Covers and a nose piece are screwed to a light foam body, and come off often for service. Foam can't hold a thread; this part must.

- Screw: 2.2 x 8 mm tapping screw, with 1.2 mm of clamped plastic under its head.
- Pocket in the foam: 8 mm deep, 6.58 mm wide at the mouth and 6.3 mm at the bottom. Four of the sixteen pockets are drilled straight, at 6.6 mm.
- Open bays pass as near as 6.5 mm from the axis, on two sides at right angles. On the diagonals the foam is solid to at least 8 mm.
- The clamped part rests at the pocket's mouth. Tightening mustn't crush the foam.
- Pull in use: about 5 N, besides the screw's own tightening; it must not turn with the screw.
- 48,000 a year.

Three things can go wrong: the thread strips, the plug turns, or it pulls out. Injection-moulded ABS takes a tapping screw well and glues readily. A 1.7 mm pilot runs right through, and 6.8 mm of the screw engages.

The body fills the pocket: 6.5 mm across at the face, tapering with it, and 8 mm long. The clamped part seats on that face, so the screw squeezes plastic on plastic and not foam.

Four fins, 13 mm across and about 1 mm thick, cut into the foam as the anchor is pressed in. They stop it from turning. Their square backs lie 1 mm below the face, where the foam closes over them as a barb. Alone, at 5 N, they would press on the foam with 5 / 15 mm² = 0.3 MPa. Light foam gives at 0.1 to 0.2 MPa, so the barbs only hold the anchor while the glue sets, and the glue must carry the pull. On the body's side, about 120 mm² between the fins, that is 5 / 120 mm² = 0.04 MPa, which the foam bears. Set on the diagonals, the fins stay clear of the bays. The mould parts at the barbs' backs, so no slide is needed.

The part in CadQuery (millimetres):

```python
"""Anchor. Pressed and glued into the foam, to take a 2.2 tapping screw. The screw clamps the plastic of a cover or of the nose piece on the anchor's own face."""

import math
import cadquery as cq

PILOT_D = 1.7
ANCHOR_D = 6.5
ANCHOR_H = 8
FIN_SPAN, FIN_T, FIN_SINK = 13, 1, 1  # an anchor's four barbed fins cut into the foam, which closes over them


def tan(degrees):
    return math.tan(math.radians(degrees))


end = ANCHOR_D / 2 - ANCHOR_H * tan(1)
anchor = (
    cq.Workplane("XZ")
    .polyline([(PILOT_D / 2, 0), (ANCHOR_D / 2, 0), (ANCHOR_D / 2, -FIN_SINK), (end, 0.5 - ANCHOR_H), (end - 0.5, -ANCHOR_H), (PILOT_D / 2, -ANCHOR_H)])
    .close()
    .revolve(360, (0, 0, 0), (0, 1, 0))
)
rows = ((-FIN_SINK, FIN_SPAN / 2, FIN_T + 0.14), (-ANCHOR_H / 2, FIN_SPAN / 2 - 0.3, FIN_T + 0.07), (1 - ANCHOR_H, ANCHOR_D / 2 + 0.3, FIN_T))
fin = cq.Workplane(
    obj=cq.Solid.makeLoft(
        [cq.Wire.makePolygon([cq.Vector(x, y, z) for x, y in ((2, -t / 2), (tip, -t / 2), (tip, t / 2), (2, t / 2))], close=True) for z, tip, t in rows],
        True,
    )
)
for angle in (0, 90, 180, 270):
    anchor = anchor.union(fin.rotate((0, 0, 0), (0, 0, 1), angle))

result = anchor
```
